A 28 mm ball screw slides without turning through the rear hub of an actuator, at up to 530 mm/s, and its tail needs steadying and wiping there. Up to 227 mm of it, about 1 kg, hangs out behind. The hub's rear face is the datum: a 36 H8 pocket runs 36 mm forward from it, and an M2.5 retaining screw enters from the side 5 mm in, its tip stopping at radius 17 mm. The hub can reach 100 °C, and grease is present. Plan for 300 pieces a year.

The bush rubs on a hardened thread, with little load, in a hot hub. Phenolic laminate stands the heat, does not score the screw, and turns cleanly from rod.

The bore is 28.4 mm, 0.2 mm clear per side: close enough to steady the tail and wipe coarse dirt off the thread's crests, loose enough not to guide against the nut. It does not wipe the ball groove, which is 2 mm deep and slides through without turning: chips that lie in it are carried up to 220 mm into the actuator and can drop into its hollow shaft, for the nut's own wipers lie further in and do not stop them. Where chips can fall on the tail, a cover over all 227 mm of it must be fitted before the actuator runs. No tooth in the bush could do its work, for it would lock the screw. The cover is asked of the hub's designer: a tube of 52 mm bore, closed at the rear, clamped over the last 20 mm of the hub's 52 mm outside and leaving 250 mm free behind the rear face, 23 mm more than the tail takes up. A 10 mm hole in its underside lets the air in and out as the screw moves. The bush ends flush with the hub's rear face, so it is clear of the tube. The full 36 mm length spans several turns of the thread, and the chamfers at the bore's ends ease the screw in.

The outside is 35.9 mm, a sliding fit, so the bush is not squeezed onto the screw. A groove 3 mm wide and 33 mm across at its floor takes the retaining screw. The screw's tip enters it by 0.95 mm and stops 0.5 mm above the floor: it holds the bush in but cannot press on it.

The model, in build123d:

```python
"""Guide bush. Steadies the ball screw's tail and wipes its crests; a retaining screw whose head seats in the hub stands in the bush's groove, 0.5 off the floor.
The origin is on the bush's front end and Z runs to the rear: the hub's rear face is at z = 36."""

import math
from build123d import *

EDGE, LEAD_IN = 0.5, 1
BUSH_D = 36
BUSH_BORE = 28.4
BUSH_L = 36
BUSH_SCREW_FROM_END = 5


def contour(*corners):
    """A turned contour through (diameter, z) corners. A third figure breaks the corner: a chamfer if positive, a radius if negative.
    Gives (diameter, z, radius of the arc that ends there); the radius is positive if the arc turns left in the r-z plane."""
    nodes = []
    for k, (d, z, *size) in enumerate(corners):
        if not size:
            nodes.append((d, z, 0))
            continue
        here = Vector(d / 2, z)
        back, on = ((Vector(corners[k + i][0] / 2, corners[k + i][1]) - here).normalized() * abs(size[0]) for i in (-1, 1))
        arc = 0 if size[0] > 0 else math.copysign(size[0], on.cross(back).Z)
        nodes += [(2 * (here + back).X, (here + back).Y, 0), (2 * (here + on).X, (here + on).Y, arc)]
    return nodes


def wall(outside, inside):
    """Outer and inner contour of a turned piece, each front to rear; the ends may be broken like any corner."""
    outer = contour((0, outside[0][1]), *outside, (0, outside[-1][1]))[1:-1]
    inner = contour((1000, inside[0][1]), *inside, (1000, inside[-1][1]))[1:-1]
    return outer, inner


def half_section(outer, inner):
    """The section to revolve about Z."""
    with BuildSketch(Plane.XZ, mode=Mode.PRIVATE) as section:
        with BuildLine():
            for nodes in (outer, inner):
                for (d0, z0, _), (d1, z1, arc) in zip(nodes, nodes[1:]):
                    if arc:
                        RadiusArc((d0 / 2, z0), (d1 / 2, z1), -arc)
                    else:
                        Line((d0 / 2, z0), (d1 / 2, z1))
            for end in (0, -1):
                Line((outer[end][0] / 2, outer[end][1]), (inner[end][0] / 2, inner[end][1]))
        make_face()
    return section.sketch


BUSH_SEAT, BUSH_GROOVE_D, BUSH_GROOVE_W = BUSH_D - 0.1, 33, 3
BUSH_GROOVE_Z = BUSH_L - BUSH_SCREW_FROM_END - BUSH_GROOVE_W / 2
BUSH_WALL = wall(
    [(BUSH_SEAT, 0, LEAD_IN), (BUSH_SEAT, BUSH_GROOVE_Z), (BUSH_GROOVE_D, BUSH_GROOVE_Z), (BUSH_GROOVE_D, BUSH_GROOVE_Z + BUSH_GROOVE_W),
     (BUSH_SEAT, BUSH_GROOVE_Z + BUSH_GROOVE_W), (BUSH_SEAT, BUSH_L, EDGE)],
    [(BUSH_BORE, 0, LEAD_IN), (BUSH_BORE, BUSH_L, EDGE)])

with BuildPart() as bush:
    revolve(half_section(*BUSH_WALL), Axis.Z)

result = bush.part
```
